A helical pinion drives a robot carriage along a rack. It is keyed to a 40 mm gearbox shaft, and something must keep it from creeping off the shaft's end.

- The pinion's bore is 40 mm with a 0.5 mm chamfer. Its end face is flat out to the tooth roots, at 92 mm diameter.
- The shaft ends 1 mm inside that face and has an M12 thread in its centre. An M12 cap screw, with a head 18 mm across and 12 mm high, goes into it.
- The pinion's other end stands against a shoulder of the shaft, 55 mm across.
- The teeth push the pinion with 6 kN at most, at a helix angle of 19.5°, in either direction.
- A guard lies 24 mm beyond the pinion's face. A fixed bar passes 59.7 mm from the shaft's axis.
- Oil and some chips reach the place.
- Sixty are needed a year.

The axial push is 6 kN × tan 19.5° = 2.1 kN. A plain disc under the screw's head can hold it, since the shaft ends short of the pinion's face and the disc clamps the pinion alone, against the shoulder. The shoulder takes the push the other way.

The disc is 52 mm across, so it bears on a ring 5.5 mm wide outside the chamfered bore. Its 13 mm hole clears the M12 screw. With 6 mm of thickness, disc and screw head take 18 of the 24 mm before the guard.

Between head and bore edge the disc bends over 11.5 mm. At the head's rim the push gives 6 × 2,130 × 11.5 / (π × 18 × 6²) = 72 MPa. The screw's full preload would bend the disc, so it is tightened only to about 20 N m, or 8 kN, and secured with thread locker. These 8 kN set the disc's highest stress, 72 × 8 / 2.13 = 270 MPa, and normalised C45 yields at about 340 MPa. The push adds little to that, since it mostly relieves the shoulder.

C45 plate is laser-cut to the finished outline and blackened.

CAD program (build123d, mm):

```python
"""Track pinion washer."""

import math
from collections import namedtuple
from functools import cache
from build123d import *

Bearing = namedtuple("Bearing", "bore d width")


def rect(u0, u1, v0, v1, r=0):
    return [(u0, v0, r), (u1, v0, r), (u1, v1, r), (u0, v1, r)]


TRACK_WASHER = Bearing(13, 52, 6)


def facing(way, x=0, y=0, z=0):
    """The plane through a point that looks that way; upright planes have v upward."""
    normal, across = {"+X": ((1, 0, 0), (0, 1, 0)), "-X": ((-1, 0, 0), (0, -1, 0)), "+Y": ((0, 1, 0), (-1, 0, 0)),
                      "-Y": ((0, -1, 0), (1, 0, 0)), "+Z": ((0, 0, 1), (1, 0, 0)), "-Z": ((0, 0, -1), (1, 0, 0))}[way]
    return Plane((x, y, z), across, normal)


TOP = facing("+Z")
CUT = Mode.SUBTRACT


def outline(corners):
    """The closed wire through corners that are sharp, rounded or chamfered."""
    points, runs = [Vector(c[0], c[1]) for c in corners], []
    for k, (point, corner) in enumerate(zip(points, corners)):
        r = corner[2] if len(corner) > 2 else 0
        back, on = ((points[n % len(points)] - point).normalized() for n in (k - 1, k + 1))
        half = math.radians(back.get_angle(on)) / 2
        reach = r / math.tan(half) if r > 0 else -r
        crown = [point + (back + on).normalized() * (r / math.sin(half) - r)] if r > 0 else []
        runs.append([point + back * reach, *crown, point + on * reach])
    edges = []
    for run, following in zip(runs, runs[1:] + runs[:1]):
        for stretch in (run, [run[-1], following[0]]):
            if (stretch[0] - stretch[-1]).length > 1e-6:
                edges.append(Edge.make_three_point_arc(*stretch) if len(stretch) == 3 else Edge.make_line(*stretch))
    return Wire(edges)


def half_section(profile):
    return outline([(d / 2, *rest) for d, *rest in profile])


def turned(profile, plane=TOP, mode=Mode.ADD):
    revolve(plane * (Plane.XZ * Face(half_section(profile))), Axis(plane.origin, plane.z_dir), mode=mode)


@cache
def drill_shape(d, depth, tap, thread, flat):
    point = 0 if flat else d / 2 / math.tan(math.radians(59))
    mouth = [(tap, 0), (tap, -thread), (d, -thread)] if tap else [(d, 0)]
    return Solid.revolve(Plane.XZ * Face(half_section([(0, 0), *mouth, (d, -depth), (0, -depth - point)])), 360, Axis.Z)


def drill(list_of_holes):
    if list_of_holes:
        add([Plane(hole.at, z_dir=hole.out) * drill_shape(*hole[2:]) for hole in list_of_holes], mode=CUT, clean=False)


def make_round(profile, list_of_holes=()):
    """A turned piece with its holes."""
    with BuildPart() as piece:
        turned(profile)
        drill(list_of_holes)
    return piece.part


def make_sleeve(bore, d, length, edge=0.3):
    return make_round(rect(bore, d, 0, length, -edge))


result = make_sleeve(*TRACK_WASHER, 0)
```
